Job: keep wiping fluid and dust out of an electronics box where its open rim faces a flat painted plate. Posts and screws fix the gap between rim and plate at 2.1 mm, so the seal carries no structural load.

Measured from the rim's centre:
- The rim is 188 x 108 mm outside, with corners of about R7.5 and a wall 2 mm thick.
- On the plate, a nut comes down to 55.8 mm above centre. Behind the plate, rivet tails come up from the lower wall of the outer case to 56.7 mm below centre.
- The box is opened for repair now and then; the seal should stay with the plate.
- Rim and plate may be a millimetre out of line.
- Dilute isopropanol, 0 to 50 °C, 2,000 a year.

The gap is fixed and the rim is moulded, so the seal must be soft enough to take up small errors without pushing the plate away. Closed-cell foam does that. At 3 mm thick it is squeezed to 2.1 mm, or 30%, all the way round.

The band is 5 mm wide and centred on the 2 mm rim. That leaves about 1.5 mm on each side, more than the millimetre of misalignment. Its outer edge lies 55.5 mm above and below centre, just inside the nut and the rivet tails, so it could not be much wider.

It is cut in one closed ring on a steel-rule die, because a joint in a strip would be the first place to leak. Adhesive on one face holds it to the plate when the box is opened.

CAD program (CadQuery, mm):

```python
"""Gasket."""

from math import radians, tan
import cadquery as cq

SHEET = 1.5
BOARD_T = 1.6
BOARD_SEAT = 9.5
STANDOFF_L = 12.7
BOARD_Z = SHEET + BOARD_SEAT + BOARD_T
BACKER_TOP = BOARD_Z + STANDOFF_L
HOUSING = (187, 107)
HOUSING_R = 7
WALL = 2
DRAFT = 1.5
GASKET_W, GASKET_T, GASKET_GAP = 5, 3, 2.1  # foam all round the rim, drawn unsqueezed
HOUSING_D = BACKER_TOP - 2 * SHEET - GASKET_GAP

lean = HOUSING_D * tan(radians(DRAFT))
grow = lean + (GASKET_W - WALL) / 2
length, width = HOUSING[0] + 2 * grow, HOUSING[1] + 2 * grow
corner_r = HOUSING_R + grow

opening = (
    cq.Workplane("XY")
    .rect(length - 2 * GASKET_W, width - 2 * GASKET_W)
    .extrude(GASKET_T)
    .edges("|Z")
    .fillet(corner_r - GASKET_W)
)
gasket = (
    cq.Workplane("XY")
    .rect(length, width)
    .extrude(GASKET_T)
    .edges("|Z")
    .fillet(corner_r)
    .cut(opening)
)

result = gasket
```
